At the tip of each quadcopter arm sits a piece that is both its bumper and its landing foot. Take the motor's axis and the arm's underside as datum. The arm's pad is 4 mm thick and 25.2 mm wide, keeps that width to 7 mm inboard of the axis, ends 13.4 mm outboard of it, and has its two outer corners cut by 5.7 mm. Four M3 motor screws with 5.7 mm heads come up from below at (±5.7, ±5.7) mm. The outer two may hold this piece too but must still clamp the motor hard; the inner two must stay free to turn. A screw head also stands under the shaft, inside a 7 mm hole. Elsewhere on the frame, heads hang 3.2 mm below the datum and must not touch the ground. A hard landing brings about 0.8 J to each foot, on grass or concrete. Yearly need: 6,000.

A foot that takes blows wants a tough elastomer, and 6,000 a year pay for a mould, so it is injection moulded in TPU.

It cups the pad's tip with a wall about 1.6 mm thick and is open toward the arm, so it pushes on from below and leaves the mould without side slides. The outside has 1.5° of draft, and the mould parts near the wall's upper edge.

The foot reaches 5.5 mm below the arm, which keeps the frame's lowest heads 2.3 mm off the floor. Recesses 6.4 mm wide take the outer screw heads. TPU would creep under a motor screw, so the holes are 4.5 mm, for steel rings 1.5 mm high that carry the clamp. The floor there is 1.7 mm thick and is squeezed by 12%, enough to hold the bumper. The floor is cut away at the inner screws and under the shaft. How much of the landing it absorbs is to be tested.

The part in build123d (millimetres):

```python
"""Bumper. Cups the arm's tip and is the foot. Its mould parts at the upper edge of the wall.
z = 0 is the ground and the arm's underside lies at z = 5.5; the motor's axis is the z axis, and x points outboard."""

import math
from build123d import *

SOLE_H = 2  # under each bumper; it holds the screw heads 2.3 off the floor
Z_ARM = SOLE_H + 3.5
PAD_HALF, PAD_TIP, PAD_BACK, PAD_CORNER = 12.6, 13.4, 7, 5.7
FOOT_CIRCLE = 16
SHAFT_RELIEF = 7
BUMPER_H, BUMPER_WALL, BUMPER_DRAFT, BUMPER_EDGE, BUMPER_PLAY = 7, 1.7, 1.5, 0.5, 0.05
SOLE_INSET, HEAD_RECESS, HEAD_RECESS_DEPTH = 2.1, 6.4, SOLE_H + 1.8
LIMITER_D = 4.5
FLOOR_CUT = (2, 9.6)  # the floor leaves the two inner motor screws free


def turned(u, v, angle):
    c, s = math.cos(math.radians(angle)), math.sin(math.radians(angle))
    return u * c - v * s, u * s + v * c


def outline(corners):
    """A face through corners (x, y, radius), given anticlockwise."""
    with BuildSketch() as face:
        Polygon(*[c[:2] for c in corners], align=None)
        for x, y, r in corners:
            if r:
                fillet(face.vertices().sort_by_distance((x, y, 0))[0], r)
    return face.sketch


FOOT_HOLES = [turned(FOOT_CIRCLE / 2, 0, a) for a in (45, -45, 135, -135)]  # the outer two first


def pad_corners(grow, back, radius):
    """The chamfered square under a motor, grown all round, about the motor's axis."""
    half, tip, cut = PAD_HALF + grow, PAD_TIP + grow, PAD_CORNER + grow * (2 - math.sqrt(2))
    return [(-back, -half, 0), (tip - cut, -half, radius), (tip, cut - half, radius), (tip, half - cut, radius), (tip - cut, half, radius), (-back, half, 0)]


def bumper_pocket(height):
    """The room of the arm's pad, open toward the arm."""
    with BuildPart() as pocket:
        with BuildSketch(Plane.XY.offset(Z_ARM)):
            add(outline(pad_corners(BUMPER_PLAY, PAD_BACK + 3, 2)))
        extrude(amount=height, taper=-1)
    return pocket.part


with BuildPart() as bumper:
    rim = [(x, y, r or 0.8) for x, y, r in pad_corners(BUMPER_WALL, PAD_BACK, 3.5)]
    with BuildSketch(Plane.XY.offset(SOLE_H + BUMPER_H - BUMPER_EDGE)) as parting:
        add(outline(rim))
    extrude(amount=BUMPER_EDGE, taper=45)
    extrude(parting.sketch, amount=BUMPER_EDGE - BUMPER_H, taper=BUMPER_DRAFT)
    chamfer(bumper.edges().group_by(Axis.Z)[0], BUMPER_EDGE)
    back, side = FLOOR_CUT
    with BuildSketch(Plane.XY.offset(SOLE_H)):
        add(outline([(x, y, r or 1) for x, y, r in pad_corners(-SOLE_INSET, back - 1, 2)]))
    extrude(amount=-SOLE_H, taper=BUMPER_DRAFT)
    add(bumper_pocket(BUMPER_H), mode=Mode.SUBTRACT)
    with BuildSketch():
        add(outline([(-12, -side, 0), (-back, -side, 3), (-back, side, 3), (-12, side, 0)]))
        Circle(SHAFT_RELIEF / 2)
    extrude(amount=Z_ARM, taper=1, mode=Mode.SUBTRACT)
    with Locations(*FOOT_HOLES[:2]):
        Hole(LIMITER_D / 2)
        Cone(HEAD_RECESS / 2, HEAD_RECESS / 2 - 0.1, HEAD_RECESS_DEPTH, align=(Align.CENTER, Align.CENTER, Align.MIN), mode=Mode.SUBTRACT)

result = bumper.part
```
